Cables from a robot arm go down through a hatch in the deck of its vehicle. The hatch needs a lid that closes with the cables in place.

- Frame opening 150 × 52 mm; the frame's top is 3 mm above the deck and the lid should be flush with it.
- Hinge axis along the long side, 20.5 mm from the opening's middle and 2 mm below the deck. Two 3 × 16 mm spring pins enter from the ends through frame walls whose outer faces are 160 mm apart.
- Ledges level with the deck support the far corners, 6 mm in from each end.
- A brush strip, 122 × 10 mm with a 20 mm wide base glued underneath, closes the cable gap at the free edge.
- Opens 95 degrees by hand. Someone may lean on it with 200 N.
- Indoors, 60 a year.

Hinge, stiffening and cable slot are wanted in one small piece, sixty times a year. Powder-printed PA12 gives all three without tooling, and is then painted.

The lid is 149 × 51 mm, 0.5 mm clear all round. Its plate is 3 mm thick and rests on the ledges. A 10 mm round knuckle runs the full length of the hinge side. Holes of 2.96 mm, 11 mm deep, grip the spring pins, which turn in the frame.

A hand at mid-span bends the lid with about 200 × 0.14 / 4 = 7 N m. So a belly 5 mm deep and 25.5 mm wide is added underneath. The 8 mm section sees about 26 MPa, against some 45 MPa for the material. The belly is 137 mm long and stops short of the brush's base. The slot, 122 × 10 mm, is open at the free edge, so the lid closes over cables already laid.

The model, in CadQuery:

```python
"""Hatch lid."""

import cadquery as cq

HATCH_H = 3
HATCH_OPENING = (150, 52)
HATCH_SLOT = (122, 10)
HATCH_WELL = (160, 58)
HATCH_PLAY = 0.5
HATCH_NOSE_R = 5
HATCH_LEDGE = (6, 14, 4)
HATCH_BELLY = 5
BRUSH_W = 20
SPRING_PIN_D = 3
SPRING_PIN_L = 16
HATCH_AXIS = (-HATCH_OPENING[1] / 2 + HATCH_PLAY + HATCH_NOSE_R, HATCH_H - HATCH_NOSE_R)
BOTH = (-1, 1)


width, length = (size - 2 * HATCH_PLAY for size in HATCH_OPENING)
lid = cq.Workplane("XY", origin=(0, HATCH_AXIS[0], 0)).box(
    width, length - HATCH_NOSE_R, HATCH_H, centered=(True, False, False)
)
belly = cq.Workplane("XY", origin=(0, HATCH_AXIS[0], -HATCH_BELLY)).box(
    width - 2 * HATCH_LEDGE[0],
    length - HATCH_NOSE_R - BRUSH_W - HATCH_PLAY,
    HATCH_BELLY,
    centered=(True, False, False),
)  # bears a hand
knuckle = cq.Workplane("YZ", origin=(-width / 2, *HATCH_AXIS)).circle(HATCH_NOSE_R).extrude(width)
slot = cq.Workplane("XY", origin=(0, length / 2 - HATCH_SLOT[1], 0)).box(
    HATCH_SLOT[0], HATCH_SLOT[1], HATCH_H, centered=(True, False, False)
)
lid = lid.union(belly).union(knuckle).cut(slot)

bore_depth = SPRING_PIN_L - (HATCH_WELL[0] - width) / 2 + 0.5
for side in BOTH:
    bore = (
        cq.Workplane("YZ", origin=(side * width / 2, *HATCH_AXIS))
        .circle((SPRING_PIN_D - 0.04) / 2)  # grips the spring pin
        .extrude(-side * bore_depth)
    )
    lid = lid.cut(bore)

result = lid
```
